A drone is towed into the air by a loose steel ring, 25 mm bore and 3 mm wire, which pulls with 130 N forward and 26° below the fuselage's axis and must drop off by itself once the line trails behind. From the underside of the 3 mm battery floor, at the middle of a slot of 20.2 x 2.2 mm, the pull acts 7 mm ahead and 53 mm down; the foam belly is 45 mm down there but 58 mm further aft, and nothing may hang lower, because it lands on its belly. A 3 mm cross wall 45 mm aft has a slot 7 mm high, centred 9 mm down, and a strap lies under the floor from 17 mm aft; before launch the aircraft waits nose up at 22° with the ring hanging slack, and 2,000 a year are wanted.

All the loads lie in one plane, so a flat plate on edge will do: 2 mm aluminium 6061-T6, laser-cut and tumbled so that the ring runs on smooth edges.

The ring pulls against the rear of a stem 7 mm wide. At the belly the stem bends with 117 N x 9.5 mm plus 57 N x 5 mm = 1.4 N m. Over 16.3 mm³, with the direct pull added, that is about 90 MPa, roughly a third of yield.

Under the ring a prong rises aft at 28°. With the nose up at 22° it still rises by 6°, so a slack ring stays on. A trailing line draws it off backwards. The sole is 58 mm down, level with the belly further aft.

Inside, a tab enters the floor and a tongue the cross wall, so the plate can't tilt. Its upper edge drops away under the strap. Three 10 mm holes save weight and key the glue.

CAD program (CadQuery, mm):

```python
"""Keel hook, drawn flat: x runs aft and y up. The middle of the floor's slot, at the floor's underside, lies at x = -133, y = -58."""

import math
import cadquery as cq

PLY = 3
FUSELAGE = [
    (-258, 17, -50, -14, -32, 2.8, 2.8),
    (-255, 23, -55, -9, -32, 2.6, 2.6),
    (-248, 29, -61, -3, -32, 2.5, 2.5),
    (-235, 34, -68, 3, -32, 2.4, 2.4),
    (-200, 45, -84, 16, -32, 2.4, 2.4),
    (-150, 56, -101, 27, -32, 2.6, 2.5),
    (-110, 62, -111, 33, -33, 2.9, 3.0),
    (-70, 65, -116, 36, -35, 3.0, 3.4),
    (0, 66, -116, 38, -35, 3.0, 3.6),
    (130, 66, -116, 38, -35, 3.0, 3.6),
    (220, 63, -108, 37, -30, 3.0, 3.6),
    (300, 54, -88, 36, -22, 2.7, 3.6),
    (400, 42, -57, 35, -8, 2.3, 3.5),
    (490, 31, -27, 37, 6, 2.6, 3.3),
    (550, 26, -11, 41, 15, 3.2, 3.2),
]
TAB, TAB_PLAY = 20, 0.2
BATTERY_TRAY = (-243, 66, -55)  # front, rear, upper face
FRONT_FORMER_Y = -88
FRONT_FORMER_TAB_Z = -67
FRONT_FORMER_SLOT = (62, 7)
KEEL, KEEL_TAB_Y = 2, -133
THROAT, STEM, PRONG = (-142, -113.5), 7, (8, 28)  # the corner where the ring pulls; width ahead of it; length and rise of the prong
TOW_RING = (25, 3)  # bore, wire
BATTERY_STRAP, BATTERY_STRAP_Y = (20, 1.2), -106


def sin(angle):
    return math.sin(math.radians(angle))


def cos(angle):
    return math.cos(math.radians(angle))


def station(y):
    """The row of FUSELAGE at y, on curves that pass through the rows and never overshoot them."""
    k = min(max(sum(r[0] <= y for r in FUSELAGE) - 1, 0), len(FUSELAGE) - 2)
    h = FUSELAGE[k + 1][0] - FUSELAGE[k][0]
    t = (y - FUSELAGE[k][0]) / h

    def rate(j, i):
        j = min(max(j, 0), len(FUSELAGE) - 2)
        return (FUSELAGE[j + 1][i] - FUSELAGE[j][i]) / (FUSELAGE[j + 1][0] - FUSELAGE[j][0])

    def slope(j, i):
        p, q = rate(j - 1, i), rate(j, i)
        return 2 * p * q / (p + q) if p * q > 0 else 0

    return [(1 + 2 * t) * (1 - t) ** 2 * FUSELAGE[k][i] + t * (1 - t) ** 2 * h * slope(k, i)
            + t * t * (3 - 2 * t) * FUSELAGE[k + 1][i] + t * t * (t - 1) * h * slope(k + 1, i) for i in range(1, 7)]


THROAT_R = TOW_RING[1] / 2 + 0.1


def corner(x, y):
    """Selects the upright edge at x, y."""
    return cq.selectors.NearestToPointSelector((x, y, KEEL / 2))


def keel_plate():
    """The prong rises aft: the ring hangs on it on the stand, lies in the throat while the line pulls, and is drawn off when the line trails.
    The sole is level with the flat belly. A tab in the tray and a tongue in the front former take the pull."""
    (y, z), tray, sole, belly = THROAT, BATTERY_TRAY[2] - PLY, station(0)[1], station(THROAT[0])[1]
    tip, tab = (y + PRONG[0] * cos(PRONG[1]), z + PRONG[0] * sin(PRONG[1])), (KEEL_TAB_Y - TAB / 2, KEEL_TAB_Y + TAB / 2)
    upper, lower = (FRONT_FORMER_TAB_Z + s * (FRONT_FORMER_SLOT[1] - TAB_PLAY) / 2 for s in (1, -1))
    strap, end = BATTERY_STRAP_Y - BATTERY_STRAP[0] / 2, FRONT_FORMER_Y + 2 * PLY
    outline = [
        (y - STEM, sole), (y + 3, sole), (tip[0] + 1.5, tip[1] - 2.5), tip, THROAT, (y, belly + 2), (y + 16, belly + 2), (FRONT_FORMER_Y - 4, lower), (end, lower), (end, upper),
        (strap, upper), (strap - 3, tray), (tab[1], tray), (tab[1], tray + PLY), (tab[0], tray + PLY), (tab[0], tray), (y - STEM, tray),
    ]
    return (
        cq.Workplane("XY")
        .polyline(outline).close()
        .extrude(KEEL)
        .edges("|Z").edges(corner(*THROAT)).fillet(THROAT_R)
        .edges("|Z").edges(corner(y - STEM, sole)).fillet(4)
        .edges("|Z").edges(corner(*tip) + corner(tip[0] + 1.5, tip[1] - 2.5) + corner(y, belly + 2)).fillet(1)
    )


# lightening, and keys for the glue
holes = (
    cq.Workplane("XY")
    .pushPoints([(KEEL_TAB_Y, -72), (KEEL_TAB_Y, -90), (KEEL_TAB_Y + 19, -76)])
    .circle(5)
    .extrude(KEEL)
)

result = keel_plate().cut(holes)
```
